- Turns a small cabinet door about its hinge when a link pulls or pushes.
- Datum: the hinge pin's axis, seen along it; x out of the cabinet, y towards the door's hinged edge.
- Hinge pin 3 mm at the datum. A second 3 mm pin at x = 1.4, y = -37 ties the part to the door.
- Link: an M4 shoulder screw, 14 mm from the hinge, at x = -12.1, y = -7.
- The door's inner panel has its face at x = -1.9. Its outer skin leaves 7.8 mm in front of that face at the second pin, but only 5.4 mm at the hinge.
- Along the pin there is a gap of 4.3 mm.
- Load: someone pushes the open door's edge with 50 N, which is 9.3 N m about the hinge and puts 760 N in the link.
- 8,000 a year.

The lever has to be slim, because it lies inside a door. Its tail rests flat on the inner panel and is pinned 37 mm from the hinge, so 9.3 N m becomes only 250 N on the plastic.

The neck between the two pins decides the material. Some 15 mm from the hinge it is about 5.4 mm wide, and the skin leaves only 1 mm more. There 250 N x 22 mm gives 5.5 N m in a section 5.4 x 4 mm, or about 280 MPa. Mild steel would yield at 235 MPa, so I take S355, whose yield is 355 MPa. The 4 mm thickness uses the gap along the pin and leaves 0.3 mm of play.

It is laser-cut flat, then tumbled and zinc-plated. The pins' holes are drilled to 3.1 mm, as slack there shows at the door's edge. The link's hole is tapped M4, so its shoulder screw needs no nut in the narrow space.

CAD program (FreeCAD, mm):

```python
"""Door lever. It turns on the hinge pin, and its tail is pinned to the door and lies against the inner panel.
The hinge pin's axis is at HINGE, not at the origin."""

from math import cos, radians, sin, tan
import FreeCAD as App
import Part
from FreeCAD import Vector


def polar(r, angle, about=(0, 0)):
    return about[0] + r * cos(radians(angle)), about[1] + r * sin(radians(angle))


THIN_WALL = 2.5
DOOR_X = 168
HINGE = (172.4, 187)
EAR_R = 2.9
CLEVIS_D = 3
PIN_HOLE = CLEVIS_D + 0.1
LEVER = 14
LEVER_ANGLE = -150
LEVER_T = 4
LEVER_TAIL = (173.8, 150)
LINK_W = 8
LINK_T = 3
LINK_PIN = (5, LINK_T + 0.5, 4, LEVER_T, (8, 2))


def circles(points, d):
    return [Part.makeCylinder(d / 2, LEVER_T + 2, Vector(px, py, -1)) for px, py in points]


def rounded(points, radii):
    """A polygon with a radius at each corner."""
    corners = [Vector(px, py, 0) for px, py in points]
    turns = []
    for before, corner, after, r in zip(corners[-1:] + corners, corners, corners[1:] + corners[:1], radii):
        if not r:
            turns.append([corner])
            continue
        a, b = (before - corner).normalize(), (after - corner).normalize()
        half = a.getAngle(b) / 2
        middle = (a + b).normalize()
        turns.append([corner + a * (r / tan(half)), corner + middle * (r / sin(half) - r), corner + b * (r / tan(half))])
    edges = []
    for turn, following in zip(turns, turns[1:] + turns[:1]):
        if len(turn) == 3:
            edges.append(Part.Arc(*turn).toShape())
        edges.append(Part.LineSegment(turn[-1], following[0]).toShape())
    return Part.Face(Part.Wire(edges))


LEVER_TIP = polar(LEVER, LEVER_ANGLE, HINGE)
TAIL_R = LEVER_TAIL[0] - DOOR_X - THIN_WALL

(x, y), (u, v), (tail_x, tail_y), r, face = HINGE, LEVER_TIP, LEVER_TAIL, LINK_W / 2, DOOR_X + THIN_WALL
outline = [(face, tail_y - TAIL_R), (tail_x + TAIL_R, tail_y - TAIL_R), (tail_x + TAIL_R, tail_y + 6), (x + EAR_R, y - 8), (x + EAR_R, y + EAR_R), (x - EAR_R, y + EAR_R),
           (u - r, v + 2.5), (u - r, v - 3.2), (face, v - 8)]
lever = rounded(outline, [2, 3, 3, 0, 2.5, 2, 3, 3, 2]).extrude(Vector(0, 0, LEVER_T))
lever = lever.cut(circles([HINGE, LEVER_TAIL], PIN_HOLE) + circles([LEVER_TIP], LINK_PIN[2]))

result = lever
Part.show(result)
```
